A paddle wheel at the stern of a pool robot is driven from its outer end. Its inner end turns on a fixed pin beside the electronics box, and this part holds that pin.

What it meets, in mm from the wheel's axis, y up, z outward from a plane 0.3 clear of the box's side:
- Two round bosses under the box's flange, 6.2 across, facing down at y 33, at x ±12, z 6.2, cored for 2.9 screws.
- Grooved steel pin, 6 × 20, pressed in for 8.
- Wheel's bush: its back is at z 13.2, and the wheel needs 1 of end play. A skirt of 29 radius reaches back to z 10.2. Blades, 42 in radius, start at z 12.2.
- Load: 7 N across the pin, either way.

Splashed with chlorinated or salt water. 60,000 a year.

Only about 12 mm lies between box and blades, so the bracket is a flat plate, 3 mm thick, with a foot on top and a boss for the pin. It is injection moulded in glass-filled polypropylene, which is stiff and doesn't corrode.

The pin's boss is 11.2 mm across at its root and ends at z 12.2. That face is also the wheel's thrust stop and gives the 1 mm of end play. The seat is 5.98 mm for a firm press, and a narrower core runs on behind it as far as the plate.

The load works 33 mm below the seat, so the screws see 7 × 33 / 24 = 10 N. Cups 1.2 mm deep in the foot fit over the bosses and take the side load. An upright rib stiffens the plate but stops at z 8, which leaves the turning skirt 2.2 mm, or 1.2 when the end play is used up. The foot ends at z 10.6, which leaves the blades 0.6 mm even then.

The part in build123d (millimetres):

```python
"""Stern bracket."""

import math
from functools import cache
from build123d import *

DRAFT = 1.5
RIB_DRAFT = 0.6
GAP = 0.3  # between neighbouring mouldings
TINY, SMALL, LARGE = 2.2, 2.9, 4.2  # ISO 7049 thread-forming screws, A4
CLEAR = {TINY: 2.5, SMALL: 3.3, LARGE: 4.6}
BOSS = {TINY: 4.8, SMALL: 6.2, LARGE: 8.4}
AXLE_Z = 99
INTAKE_L = 279
PADDLE_L = 84
END_NOTCH = 3.5
WHEEL_END = INTAKE_L / 2
PLATE_T = 3
HUB_T = 2.5
PIN_D = 6
PIN_GRIP = 8
PIN_PRESS = 0.02
GRIP_L = 7.5  # of a moulded seat or spigot that has no draft
BOX_POD_X = 43
BRACKET_X, BRACKET_Z = BOX_POD_X + GAP, 132  # the back of a stern wheel's inner bracket, and its seat on the box's bosses
BRACKET_L, BRACKET_SCREW, BRACKET_PITCH, BRACKET_CUP = 10.6, 6.2, 24, 1.2  # the bosses stand in cups in its foot
STERN_THRUST_Z = WHEEL_END - PADDLE_L + END_NOTCH - HUB_T - 1 - BRACKET_X
UP = (Align.CENTER, Align.CENTER, Align.MIN)
DOWN = (Align.CENTER, Align.CENTER, Align.MAX)


def slope(degrees):
    return math.tan(math.radians(degrees))


def both(half):
    """A whole outline from its half at positive x."""
    return [*half, *((-x, y, r) for x, y, r in reversed(half) if x)]


def grown(corners, grow):
    """Corners (x, y, radius), anticlockwise, with the sides between them moved out by grow."""
    points = [Vector(x, y) for x, y, _ in corners]
    pairs = list(zip(points, points[1:] + points[:1]))
    way = math.copysign(1, sum(a.cross(b).Z for a, b in pairs))
    sides = [(b - a).normalized() for a, b in pairs]
    moved = []
    for point, (_, _, r), before, after in zip(points, corners, sides[-1:] + sides, sides):
        turn = before.cross(after).Z * way
        if abs(turn) > 1e-6:
            corner = point + (before + after).cross(Vector(0, 0, way)) * (grow / (1 + before.dot(after)))
            moved.append((corner.X, corner.Y, max(r + math.copysign(1, turn) * grow, 0.5) if r else 0))
    return moved[::int(way)]


def outline(corners, grow=0):
    """A face through corners (x, y, radius), with its sides moved out by grow."""
    corners = grown(corners, grow)
    with BuildSketch() as sketch:
        Polygon(*(corner[:2] for corner in corners), align=None)
        for x, y, r in corners:
            if r:
                fillet(sketch.vertices().sort_by_distance((x, y))[0], r)
    return sketch.face()


def oblong(x0, x1, y0, y1, r=0):
    return [(x0, y0, r), (x1, y0, r), (x1, y1, r), (x0, y1, r)]


def raised(face, base, height, draft=DRAFT):
    """The face drawn up from the height or plane base, narrowing by the draft."""
    plane = base if isinstance(base, Plane) else Plane.XY.offset(base)
    solid = Solid.extrude_taper(face, (0, 0, height), draft) if draft else Solid.extrude(face, (0, 0, height))
    return plane * solid


def peg(d, height, draft=RIB_DRAFT, mode=Mode.ADD):
    """A round post or core pin at the current locations, d across there; it runs up or down by height and narrows by the draft."""
    end = d / 2 - abs(height) * slope(draft)
    if height > 0:
        Cone(d / 2, end, height, align=UP, mode=mode)
    else:
        Cone(end, d / 2, -height, align=DOWN, mode=mode)


def turned(corners):
    """The solid that a half section (radius, z) makes about the z axis."""
    return Solid.revolve(Face(Wire.make_polygon([(r, 0, z) for r, z in corners])), 360, Axis.Z)


def socket(d, depth):
    """A seat that runs up or down by depth: a lead-in, a drafted mouth, and d across at its far end."""
    way, mouth = math.copysign(1, depth), abs(depth) - GRIP_L
    r = d / 2 + mouth * slope(1)
    drafted = [(r, 0.5 * way)] if mouth > 1 else []
    return turned([(0, 0), (r + 0.5, 0), *drafted, (d / 2, mouth * way), (d / 2, depth), (0, depth)])


def pin_boss(thrust):
    """Adds the boss of an axle pin to a plate, up to its thrust face."""
    with Locations((0, 0, PLATE_T)):
        peg(PIN_D + 5.2, thrust - PLATE_T)
    with Locations((0, 0, thrust)):
        add(socket(PIN_D - PIN_PRESS, -PIN_GRIP), mode=Mode.SUBTRACT)
        peg(PIN_D - 0.5, PLATE_T - thrust, 2, Mode.SUBTRACT)  # cored under the pin's shoulder


@cache
def make_stern_bracket():
    """Carries a stern wheel's inner pin under the box's flange, whose two bosses stand in the cups of its foot."""
    top, wing, foot = BRACKET_Z - AXLE_Z + BRACKET_CUP, BRACKET_PITCH / 2 + 5, PLATE_T + BRACKET_CUP
    with BuildPart() as bracket:
        add(raised(outline(both([(7.5, -8, 6), (wing, top - 9, 4), (wing, top, 0)])), 0, PLATE_T, 0))
        add(raised(outline(oblong(-wing, wing, top - foot, top)), PLATE_T, BRACKET_L - PLATE_T, 0.5))
        add(raised(outline(oblong(-0.9, 0.9, 0, top - 1)), PLATE_T, BRACKET_L - PLATE_T - 2.6, RIB_DRAFT))
        pin_boss(STERN_THRUST_Z)
        with Locations(*(Plane((s * BRACKET_PITCH / 2, top, BRACKET_SCREW), z_dir=(0, 1, 0)) for s in (1, -1))):
            Cylinder(CLEAR[SMALL] / 2, 2 * foot + 1, mode=Mode.SUBTRACT)
            peg(BOSS[SMALL] + 0.5, -BRACKET_CUP, 8, Mode.SUBTRACT)
    return bracket.part


result = make_stern_bracket()
```
